- Seats a large push button in the chest of a service robot, behind its curved plastic skin.
- Datum: the centre of the opening, on the skin's outer face, measured square to the skin.
- Skin: 3 mm ABS, bowed in both directions, with a round opening of about 103 mm.
- Switch: M16 thread with a 19 mm collar. The collar seats 22 mm below the datum, and a nut goes on from behind.
- A trim ring drops in from the front. Its skirt and bosses are 95 mm across and reach 22 mm deep. Three 3.5 mm screws, on a 43.5 mm radius, hold it from behind.
- Load: people thump the button, say 100 N on the switch.
- Room behind the skin: 60 mm deep, 140 mm across.
- No fixings may show outside.
- 200 a year.

The hard part is the joint to a skin that curves both ways. Resin printing gives a flange that follows the skin's inner face exactly, and needs no tool for 200 a year.

The flange is 126 mm across and just under 3 mm thick. It overlaps the opening by about 11 mm all round, which is the glue area, so nothing shows outside.

Behind it hangs a cup with a 104 mm bore and 2.5 mm walls, wide enough for the trim ring to drop in. The floor's upper face is 22 mm below the skin, where the switch's collar needs it.

The floor is 3 mm thick. Treated as a solid clamped disc, it sees about 3 × 100 × 1.35 × ln(52/9.5)/(2π × 3²) = 12 MPa from a 100 N thump. The switch's hole raises that: as a clamped ring with a free inner edge, the floor carries about 28 Nmm per mm at the hole, or 6 × 28/3² = 19 MPa. That leaves out the stiffness of the collar and nut, and is still modest for a rigid resin.

A 16.4 mm hole takes the switch, and three 3.8 mm holes let the ring's screws through. At 16 mm the switch's hole would leave its M16 thread no clearance, and a print that comes out slightly small wouldn't take it. The 19 mm collar still seats on 1.3 mm of floor all round the hole.

The model, in CadQuery:

```python
"""Button housing."""

import cadquery as cq

LEFT = cq.Vector(1, 0, 0)
BOND = 0.1  # glue line
WALL = 3  # formed ABS shells
STRIP_ROWS = [
    ((-274, 215), (99, -261, 215)), ((-273, 285), (100, -260, 285)), ((-271, 375), (104, -257, 375)),
    ((-264, 475), (111, -250, 473)), ((-249, 580), (122, -235, 575)), ((-224, 667), (135, -211, 659)),
    ((-182, 749), (155, -168, 739)), ((-118, 824), (180, -100, 808)), ((-35, 878), (197, -16, 861)),
    ((55, 910), (194, 60, 894)), ((140, 922), (170, 138, 908)),
    ((218, 906), (146, 211, 891)), ((271, 859), (135, 263, 849)), ((289, 790), (130, 287, 788)), ((290, 730), (130, 290, 730)),
]
TORSO_MIDDLE = cq.Vector(0, 0, 500)
CHEST_REACH = (0, 0.84)
BUTTON_SPOT = (0, -183, 744)
BUTTON_FLOOR, BUTTON_SCREW_R = -22, 43.5


def rod(d, start, end):
    return cq.Workplane("XY", origin=(0, 0, start)).circle(d / 2).extrude(end - start)


def lofted(rows):
    """A smooth face through rows of points."""
    wires = [cq.Wire.assembleEdges([cq.Edge.makeSpline(row, parameters=list(range(len(row))))]) for row in rows]
    return cq.Workplane(obj=cq.Solid.makeLoft(wires)).faces("not %PLANE").val()


def outward(face, u, v):
    """The normal that points away from the torso, and its foot on the face."""
    normal, at = face.normalAt(u, v)
    return (normal if normal.dot(at - TORSO_MIDDLE) > 0 else normal * -1), at


def sunk(face, depth, columns, rows, reach=(0, 1)):
    """The face that lies depth under a face, everywhere; reach is the stretch of it that is wanted."""
    u0, u1, v0, v1 = face._uvBounds()
    points = []
    for j in range(rows + 1):
        v = v0 + (v1 - v0) * (reach[0] + (reach[1] - reach[0]) * j / rows)
        row = []
        for i in range(columns + 1):
            normal, at = outward(face, u0 + (u1 - u0) * i / columns, v)
            row.append(at - normal * depth)
        points.append(row)
    return lofted(points)


def on(face, point, x_dir):
    """The plane that touches a face nearest to a point."""
    u, v = face.paramAt(cq.Vector(*point))
    normal, at = outward(face, u, v)
    return cq.Plane(origin=at, xDir=x_dir - normal * normal.dot(x_dir), normal=normal)


# The skin's outer face over chest and shoulders, through crowned rows
strip_face = lofted([
    [cq.Vector(x, y + (ey - y) * (x / ex) ** 2, z + (ez - z) * (x / ex) ** 2) for x in range(-240, 241, 60)]
    for (y, z), (ex, ey, ez) in STRIP_ROWS
])

BUTTON_PLANE = on(strip_face, BUTTON_SPOT, LEFT)


def chest_from(plane, depth, reach=CHEST_REACH):
    return sunk(strip_face, depth, 8, 24, reach).moved(cq.Location(plane).inverse)


flange = rod(126, -20, 5).split(chest_from(BUTTON_PLANE, WALL + 3)).solids(">Z")

bezel_holes = (
    cq.Workplane("XY", origin=(0, 0, BUTTON_FLOOR - 4))
    .polarArray(BUTTON_SCREW_R, 90, 360, 3)
    .circle(3.8 / 2)
    .extrude(5)
)

housing = (
    rod(109, BUTTON_FLOOR - 3, 6)
    .union(flange)
    .split(chest_from(BUTTON_PLANE, WALL + BOND))
    .solids("<Z")
    .cut(rod(104, BUTTON_FLOOR, 10))
    .cut(rod(16.4, -40, 0))  # clears the switch's M16 thread
    .cut(bezel_holes)
)

result = housing
```
